- Flat outer panel between door and front corner on each side of a delivery vehicle; it also carries a round radar.
- x forward from the vehicle's middle, z above the road. The outer face is flush with the side at 490 mm from the centre line.
- Around it: the door or side cover ends at x 948, and the fender at z 674. The corner skin's edge runs from x 1,138 at the foot up into a 297 mm radius about x 832, z 1,036.
- Behind: M6 threads at x 975, z 692, 982 and 1,255, in a post at 487 mm; and at x 1,129, z 692, in a tube 5 mm deeper. A bought spacer, 14 mm across, 5 mm thick and with a 6.6 mm bore, fills that gap.
- Radar: 128 mm across, 0.4 kg, centred at x 1,066, z 960. It has two M5 threads 56 mm apart, level. Its lead goes inside at x 1,058, z 830.
- Passers-by knock it; renters scrape it. It must come off with hand tools. 240 a year.

A panel that gets scraped should be quick to make and quick to change. This one is flat, so it is only laser-cut and painted. Without folds or countersinks the same piece turns over to fit the other side.

It is 3 mm aluminium 5052, which fills the depth between the post and the flush outer face exactly. That thickness also carries the radar on its two screws without a backing plate.

The edges keep 4 mm from the door and 2 mm from fender and corner skin. Four 6.6 mm holes take the M6 screws from outside. The one at x 1,129 has only about 4 mm of metal beyond it, because the tube behind it runs so near the corner. The 5 mm spacer is bonded behind this hole after painting, on whichever face is the back; without it the screw would pull the corner in. Two 5.5 mm holes take the radar's screws from behind, so that none show, and a 10 mm hole takes a grommet for its lead.

The model, in CadQuery:

```python
"""Front pillar panel. x and z are the vehicle's; y = 0 is the middle of the sheet, 488.5 mm from the vehicle's centre line."""

from math import acos, cos, degrees, radians, sin, tan
import cadquery as cq

BOTH = (1, -1)
WALL = 3
WAIST_Z = 675
ROOF_Z, ROOF_R, ROOF_ANGLE, CORNER_R, END_LEAN = 1455, 7500, 6.7, 370, 1.5
OPENING = 73  # the side opening lies this far inside the contour


def polar(r, angle, centre=(0, 0)):
    return centre[0] + r * cos(radians(angle)), centre[1] + r * sin(radians(angle))


CLEARANCE = {3: 3.4, 4: 4.5, 5: 5.5, 6: 6.6, 8: 9, 10: 11, 12: 13}
GROMMET_HOLE = 10
ROOF_CENTRE = (0, ROOF_Z - ROOF_R)
CORNER_CENTRE = polar(ROOF_R - CORNER_R, 90 - ROOF_ANGLE, ROOF_CENTRE)


def end_x(z, inset=0):
    """x of the leaning end at height z."""
    x, top = polar(CORNER_R - inset, END_LEAN, CORNER_CENTRE)
    return x + (top - z) * tan(radians(END_LEAN))


DOOR_X = 948
PILLAR_SCREWS = [(975, 692), (975, 982), (975, 1255), (1129, 692)]


def pillar_panel():
    inset, foot, door_edge = OPENING + 2, WAIST_Z + 1, DOOR_X + 4
    r = CORNER_R - inset
    top_angle = degrees(acos((door_edge - CORNER_CENTRE[0]) / r))  # where the corner meets the door edge
    a, b, c = (polar(r, angle, CORNER_CENTRE) for angle in (END_LEAN, (END_LEAN + top_angle) / 2, top_angle))
    return (
        cq.Workplane("XZ")
        .moveTo(door_edge, foot)
        .lineTo(end_x(foot, inset), foot)
        .lineTo(*a)
        .threePointArc(b, c)
        .close()
        .extrude(WALL / 2, both=True)
        .faces("<Y")
        .workplane(origin=(0, 0, 0))
        .pushPoints(PILLAR_SCREWS)
        .hole(CLEARANCE[6])
    )


SIDE_SENSOR = (1066, 960)
SIDE_SENSOR_TAPS = [(SIDE_SENSOR[0] + s * 28, SIDE_SENSOR[1]) for s in BOTH]
SIDE_SENSOR_LEAD = (SIDE_SENSOR[0] - 8, SIDE_SENSOR[1] - 130)

result = (
    pillar_panel()
    .faces("<Y")
    .workplane(origin=(0, 0, 0))
    .pushPoints(SIDE_SENSOR_TAPS)
    .hole(CLEARANCE[5])
    .pushPoints([SIDE_SENSOR_LEAD])
    .hole(GROMMET_HOLE)  # the sensor's lead goes in here
)
```
